This piece closes the back of an LC fibre plug, carries its release trigger and anchors the cable. Millimetres from the plug's nose (x) and fibre axis (z):
- Front shell: 4.47 square outside, ends at x 12.1; bore 3.45 square at x 7, widening 0.6° a side; side windows x 8.3 to 9.5, 1.9 high; keyway underneath, 1.3 wide, and slit on top, 0.8 wide, both through the wall from x 4.6 to the back end, so that the two sides can spread.
- Latch tip: R0.35 at x 12.75, z 6.7; to be pushed down 2.3.
- Ferrule carrier: hexagon flange 2.8 across flats, whose back must stop at x 7; behind it a spring 2.5 outside, reaching x 15.1.
- Brass post: grooved head 3.0, x 15.1 to 18.3; tail 2.6, emerging at x 19.2.
- Port face at x 12.3; neighbours 6.25 apart; nothing above z 9.
- Pull 49.5 N; 5 N sideways at x 63.5.
- -20 to 70 °C, V-0, melt under 300 °C.
- 1,000,000 a year.

Moulding the body round the post locks the two without a further step: plastic fills the post's groove and closes behind its head. V-0 polyamide fills the thin spigot and still flexes in the trigger.

The spigot is 3.4 mm square at its tip and fits the bore with 0.025 mm a side, so it takes side pull and twist. Its key allows one way up. Two ramped lugs, 4.25 mm across, snap into the windows and stay below the shell's faces. The spigot's rim stops the corners of the carrier's flange.

Two tabs meet the port's face. The block behind is 5.4 mm wide and leaves 0.85 mm to the next plug.

The trigger leans forward over the latch tip, with a cam underneath and four ribs for the finger, 8.1 mm up at most. Its stem tapers from 0.5 mm at the root, which spreads the bend.

The mould's halves part along the trigger, and a pin from the front cores the spring's pocket.

CAD program (CadQuery, mm):

```python
"""Rear body."""

from math import cos, radians, sin, tan
import cadquery as cq

DRAFT = tan(radians(0.6))
FRAME, FRAME_R, FRAME_L = 4.47, 0.4, 12.1
CATCH_X = 8.6
LEVER_W = 2.3
FERRULE_OUT = 4.95
TIP_X = CATCH_X - 10.4
TRAVEL = 1.6
ROOT_R = 0.25
SEAM = 0.2
WINDOW_X = 8.9
WINDOW_L = 1.2
WINDOW_R = 0.2
BORE_R = 0.4
HOLDER_X = TIP_X + FERRULE_OUT
FLANGE_L = 2.25
SPRING_L = 9.7
SPRING_X = HOLDER_X + FLANGE_L
BODY_X = FRAME_L + SEAM
BLOCK, BLOCK_X, BODY_END, BLOCK_EDGE, BACK_EDGE, STEP_H = 5.4, 13.7, 19.2, 0.5, 0.15, 0.9
TRIGGER_X, TRIGGER_TIP_T = 18.4, 0.45
TRIGGER_TIP = (11.5, 7.3)
TRIGGER_CAM = [(13.4, 6.85), (14.2, 5.95), (14.9, 5.4), (16.2, 5.3)]
RIB_FIRST, RIB_PITCH, RIB_ANGLE, RIB_R, RIBS = (16.2, 5.9), 1.05, 143, 0.3, 4
LUG_W, LUG_L, LUG_H, LUG_LAND = 4.25, 1.1, 1.8, 0.3  # inside the windows
SPIGOT_X, SPIGOT, SPIGOT_R, SPRING_ROOM, KEY_W, KEY_H = SPRING_X + TRAVEL, 3.4, 0.1, 2.6, 1.2, 2.15
POST_X = SPRING_X + SPRING_L
POST_L, POST_D, POST_HEAD_L, POST_TAIL_D, POST_EDGE = 10.1, 3, 3.2, 2.6, 0.15
GROOVE_Z, GROOVE_W, GROOVE_D = 1.2, 0.8, 2.4


def turned(x, *outline):
    """A solid of revolution about the fibre's axis from (diameter, distance) corners, its front end at x."""
    return (
        cq.Workplane("XY", origin=(x, 0, 0))
        .polyline([(z, d / 2) for d, z in outline])
        .close()
        .revolve(360, (0, 0, 0), (1, 0, 0))
    )


def drafted_square(side, start, end):
    """A square with round corners from x = start to x = end, which has that side at the spigot's tip and widens rearward."""
    sections = []
    for x in (start, end):
        width = side + 2 * DRAFT * (x - SPIGOT_X)
        section = cq.Sketch().rect(width, width).vertices().fillet(BORE_R).reset()
        sections.append(section.moved(cq.Location(cq.Vector(0, 0, x - start))))
    return cq.Workplane("YZ", origin=(start, 0, 0)).placeSketch(*sections).loft(ruled=True)


def spring_pocket():
    depth = POST_X - SPIGOT_X
    return turned(SPIGOT_X, (0, 0), (SPRING_ROOM + 2 * DRAFT * depth, 0), (SPRING_ROOM, depth), (0, depth))


def make_crimp_post():
    # The knurls that key the head in the moulding and bite the yarn on the tail are drawn plain
    return turned(
        POST_X,
        (0, 0),
        (POST_D, 0),
        (POST_D, GROOVE_Z),
        (GROOVE_D, GROOVE_Z),
        (GROOVE_D, GROOVE_Z + GROOVE_W),
        (POST_D, GROOVE_Z + GROOVE_W),
        (POST_D, POST_HEAD_L),
        (POST_TAIL_D, POST_HEAD_L),
        (POST_TAIL_D, POST_L - POST_EDGE),
        (POST_TAIL_D - 2 * POST_EDGE, POST_L),
        (0, POST_L),
    )


top, back = BLOCK / 2, BODY_END - BACK_EDGE
catch = WINDOW_X + WINDOW_L / 2
ribs = [
    (
        RIB_FIRST[0] + RIB_PITCH * k * cos(radians(RIB_ANGLE)),
        RIB_FIRST[1] + RIB_PITCH * k * sin(radians(RIB_ANGLE)),
    )
    for k in range(RIBS)
]

# two snap lugs, ramped in front
lug = [(catch, LUG_W / 2), (catch - LUG_LAND, LUG_W / 2), (catch - LUG_L, SPIGOT / 2)]
lugs = (
    cq.Workplane("XY", origin=(0, 0, -LUG_H / 2))
    .polyline(lug + [(x, -y) for x, y in reversed(lug)])
    .close()
    .extrude(LUG_H)
    .faces(">X")
    .edges("|Y")
    .fillet(WINDOW_R)
)

# a neck of the frame's size, and two tabs that stop on the port
neck = (
    cq.Workplane("XY", origin=(BODY_X, 0, 0))
    .box(BLOCK_X - BODY_X, FRAME, FRAME, centered=(False, True, True))
    .edges("|X and >Z")
    .fillet(FRAME_R)
)
tabs = cq.Workplane("XY", origin=(BODY_X, 0, -FRAME / 2)).box(
    BLOCK_X - BODY_X, BLOCK, STEP_H, centered=(False, True, False)
)

root = SPIGOT / 2 + SPIGOT_R
body = (
    lugs.union(drafted_square(SPIGOT, SPIGOT_X, BODY_X))
    .union(neck.union(tabs))
    .edges(cq.selectors.BoxSelector((BODY_X - SPIGOT_R, -root, -root), (BODY_X + SPIGOT_R, root, root)))
    .fillet(SPIGOT_R)
)

# the key lets the spigot in one way up only
key = cq.Workplane("XY", origin=(SPIGOT_X, 0, -KEY_H)).box(
    BODY_X - SPIGOT_X, KEY_W, KEY_H, centered=(False, True, False)
)

block = (
    cq.Workplane("XY", origin=(BLOCK_X, 0, 0))
    .box(BODY_END - BLOCK_X, BLOCK, BLOCK, centered=(False, True, True))
    .edges("|X and >Z")
    .chamfer(BLOCK_EDGE)
    .edges("|X and <Z")
    .fillet(FRAME_R)
    .faces(">X")
    .edges()
    .chamfer(BACK_EDGE)
)

# an arm that tapers from its root, with a cam underneath and ribs for the finger
trigger = (
    cq.Workplane("XZ", origin=(0, LEVER_W / 2, 0))
    .polyline(
        [
            TRIGGER_CAM[-1],
            (TRIGGER_X, top),
            (BLOCK_X, top),
            (BLOCK_X, 0),
            (back, 0),
            (back, top),
            ribs[0],
            ribs[-1],
            (TRIGGER_TIP[0], TRIGGER_TIP[1] + TRIGGER_TIP_T),
            TRIGGER_TIP,
        ]
    )
    .spline([TRIGGER_TIP, *TRIGGER_CAM], tangents=[(1, 0), (1, -1)])
    .close()
    .extrude(LEVER_W)
    .edges(cq.selectors.NearestToPointSelector((TRIGGER_X, 0, top)))
    .fillet(ROOT_R)
)
finger_ribs = (
    cq.Workplane("XZ", origin=(0, LEVER_W / 2, 0))
    .pushPoints(ribs)
    .circle(RIB_R)
    .extrude(LEVER_W)
)

result = (
    body.union(key)
    .union(block)
    .union(trigger.union(finger_ribs))
    .cut(spring_pocket())
    .cut(make_crimp_post())
)
```
